This pin joins a palletizing robot's wrist housing to the tip of its upper arm. Measured from the joint's middle plane, the arm holds two tapered roller bearings of 50 mm bore whose inner rings end at ±72, with a spacer between them. Outside each bearing, from 72 to 80, the arm holds a 60 × 80 × 8 lip seal; the near one runs on the pin. The housing's ears have 60 mm bores from 85 to 150 on both sides. In the far ear sits a steel sleeve with a 50 mm bore from 72 to 98, then an M16 thread to 130. Pin and sleeve must clamp the inner rings with 110 kN, yet only the sleeve may fix the housing sideways. The joint carries up to 16 kN across the pin while it swings, for three shifts a day. 500 pins a year are needed.

Two diameters do the work: a 50 mm neck through both bearings and 22 mm into the sleeve, and a 60 mm body in the near ear. The step between them, at 72, presses on the inner ring. The chamfers on step and ring leave about 550 mm² of contact, which take 110 kN at 200 MPa.

An M16 × 200 screw runs through a 17.5 mm bore. Its head lies deep inside, at 75, right behind the step, so the clamping force goes straight into the bearings and the ear stays free of it. Under the head only about 180 mm² carry the 110 kN, at some 610 MPa, which calls for heat-treated 42CrMo4. The screw ends at 125 in the sleeve, with 27 mm of thread engaged.

The 96 mm head starts at 150.5, half a millimetre off the housing. It covers the bore without locating anything, as the brief demands. The neck ends 4 mm short of the sleeve's floor. The pin is turned from bar and drilled from both ends. From 72 to 80, where the seal's lip runs, the body is then plunge-ground to Ra 0.2 to 0.8, free of spiral marks that would pump grease out.

CAD program (build123d, mm):

```python
"""Wrist pin."""

import math
from typing import NamedTuple
from build123d import *

UP = (0, 0, 1)


class Boss(NamedTuple):
    """A circle that an outline wraps round. Plain (x, y, r) in an outline is a corner rounded by r."""
    x: float
    y: float
    r: float


class Cut(NamedTuple):
    """Round machined features. face: levelled down to the spots; seat: a flat-bottomed bore (cored: cast rough); spot: a counterbore; bore: sized by the boring head (shoulder: with no lead-in); drill, tap, ream."""
    kind: str
    out: tuple
    spots: list
    d: float
    depth: float
    void: float = 0  # the diameter that is open already


def grid(xs, ys):
    return [(x, y) for x in xs for y in ys]


def pair(half, middle=0):
    return middle - half, middle + half


def at_z(z, points):
    return [(x, y, z) for x, y in points]


MIDDLE = [(0, 0)]
PITCH = {4: 0.7, 5: 0.8, 6: 1, 8: 1.25, 10: 1.5, 12: 1.75, 16: 2, 20: 2.5, 24: 3}
CLEAR = {4: 4.5, 5: 5.5, 6: 6.6, 8: 9, 10: 11, 12: 13.5, 16: 17.5, 20: 22, 24: 26}
SLIP = 0.03
LEAD_IN = 0.8
CLEVIS_HEAD = 96
CLEVIS_LAP = 22
WRIST_GRIP = 72
WRIST_SCREW_SEAT = 75
WRIST_FACE = 150


def outline(points):
    """A face bounded anticlockwise by straight lines, rounded corners and bosses."""
    wrapped = [p.r if isinstance(p, Boss) else 0 for p in points]
    lines = []
    for k, p in enumerate(points):
        n = (k + 1) % len(points)
        a, b = Vector(*p[:2]), Vector(*points[n][:2])
        way, lean = (b - a).normalized(), (wrapped[k] - wrapped[n]) / (b - a).length
        normal = way * lean + Vector(way.Y, -way.X) * math.sqrt(1 - lean ** 2)
        lines.append([a + normal * wrapped[k], b + normal * wrapped[n]])
    ways = [(b - a).normalized() for a, b in lines]
    for k, p in enumerate(points):
        if not isinstance(p, Boss):
            trim = p[2] * math.tan(math.radians(ways[k - 1].get_angle(ways[k])) / 2)
            lines[k - 1][1] -= ways[k - 1] * trim
            lines[k][0] += ways[k] * trim
    edges = []
    for k, p in enumerate(points):
        if p[2]:
            edges.append(Edge.make_tangent_arc(lines[k - 1][1], ways[k - 1], lines[k][0]))
        edges.append(Edge.make_line(*lines[k]))
    return Face(Wire(edges))


def spun(points):
    """An outline in r and z, revolved about z."""
    with BuildPart() as part:
        revolve(Plane.XZ * outline(points), Axis.Z)
    return part.part


def turned(steps, bores=(), edge=LEAD_IN):
    """A shaft along z from (diameter, from, to) steps, less its bores, with its outside corners chamfered."""
    with BuildPart() as part:
        with BuildSketch(Plane.XZ) as section:
            for rows, mode in ((steps, Mode.ADD), (bores, Mode.SUBTRACT)):
                for d, z0, z1 in rows:
                    with Locations((0, z0)):
                        Rectangle(d / 2, z1 - z0, align=Align.MIN, mode=mode)
            face = section.face()
            corners = [v for v in section.vertices() if v.X > 0 and sum(face.is_inside((v.X + x, v.Y + y)) for x, y in grid(pair(0.01), pair(0.01))) == 1]
            corners = [v for v in corners if all(e.length > 2.1 * edge for e in section.edges() if v in e.vertices())]
            if edge and corners:
                chamfer(corners, edge)
        revolve(axis=Axis.Z)
    return part.part


def facing(point, out):
    """The place at that point whose z looks along out."""
    return Plane(origin=point, z_dir=out).location


def cutters(cuts):
    """The metal that these features take away."""
    solids = []
    for cut in cuts:
        r = cut.d / 2
        if cut.kind == "face":
            profile = [(r, 0), (r, cut.depth + 1), (0, cut.depth + 1), (0, 0)]
        elif cut.kind == "tap":
            core, floor = r - PITCH[cut.d] / 2, -cut.depth - 2 * PITCH[cut.d]
            profile = [(0, floor), (core, floor), (core, -cut.depth), (r, -cut.depth), (r, 1), (0, 1)]
        elif cut.kind in ("seat", "cored", "ream", "bore"):
            profile = [(0, -cut.depth), (r, -cut.depth), (r, -LEAD_IN), (r + LEAD_IN, 0), (0, 0)]
        else:
            profile = [(0, -cut.depth), (r, -cut.depth), (r, 1), (0, 1)]
        tool = spun([(*p, 0) for p in profile])
        solids += [facing(spot, cut.out) * tool for spot in cut.spots]
    return solids


def machine(cuts):
    """Cuts these features into the part that is being built."""
    for cut in cuts:
        add(cutters([cut]), mode=Mode.SUBTRACT)


face = WRIST_FACE + 0.5
grip = WRIST_GRIP
head = 12
screw_seat = WRIST_SCREW_SEAT

end = -grip - CLEVIS_LAP
with BuildPart() as part:
    add(turned([(50 - SLIP, end, grip), (60 - SLIP, grip, face), (CLEVIS_HEAD, face, face + head)], [(CLEAR[16], end, face + head)]))
    machine([Cut("spot", UP, at_z(face + head, MIDDLE), 26, face + head - screw_seat)])

result = part.part
```
